- Contact of a male M8 plug, with a wire soldered to its tail.
- Datum: plug mouth, z towards the cable.
- Contact diameter 1 mm, fixed by the mating socket. The tip must stay inside the mouth and enter the socket without catching.
- Held in a polyamide insert: hole 0.96 mm, from z 6.5 to z 13.2. It is pushed in from the cable end and must stop at a fixed depth.
- Wire: stranded, 0.2 mm², about 0.6 mm across bare.
- Nearest neighbouring contact: 2.05 mm between centres. Keep at least 0.5 mm of insulation between tails.
- Up to 0.13 A at 24 V; repeated mating.
- 400,000 a year.

With 400,000 a year and a head on one end, this is a heading job: little waste and no turning down of 1.4 mm bar. Brass C260 takes the upsetting and conducts well; gold plating keeps the contact resistance low through repeated mating.

The shank is 1 mm, a 0.04 mm press in its hole. Its tip starts 0.3 mm inside the mouth, with a 0.4 mm radius to find the socket.

At z 13.2 the tail steps up to 1.4 mm. That step stops the pin at the insert's rear face, so all tips line up. Neighbouring tails stay 2.05 - 1.4 = 0.65 mm apart.

The tail is 1.6 mm long and holds a solder bucket, 0.8 mm bore and 1.2 mm deep. The strand drops in with room for solder, and 0.3 mm of wall remains round it.

The model, in build123d:

```python
"""Pin."""

from build123d import *

INSERT_L = 13.2
PIN_D = 1
PIN_NOSE = 0.4
PIN_TIP = 0.3
BUCKET_D, BUCKET_L, BUCKET_BORE, BUCKET_DEEP = 1.4, 1.6, 0.8, 1.2


def turned(*points):
    """A solid of revolution about Z through (diameter, z) points."""
    with BuildPart(mode=Mode.PRIVATE) as solid:
        with BuildSketch(Plane.XZ):
            Polygon(*[(d / 2, z) for d, z in points], align=None)
        revolve(axis=Axis.Z)
    return solid.part


end = INSERT_L + BUCKET_L
with BuildPart() as pin:
    add(turned((0, PIN_TIP), (PIN_D, PIN_TIP), (PIN_D, INSERT_L), (BUCKET_D, INSERT_L), (BUCKET_D, end),
               (BUCKET_BORE, end), (BUCKET_BORE, end - BUCKET_DEEP), (0, end - BUCKET_DEEP)))
    fillet(pin.edges().sort_by(Axis.Z)[0], PIN_NOSE)

result = pin.part
```
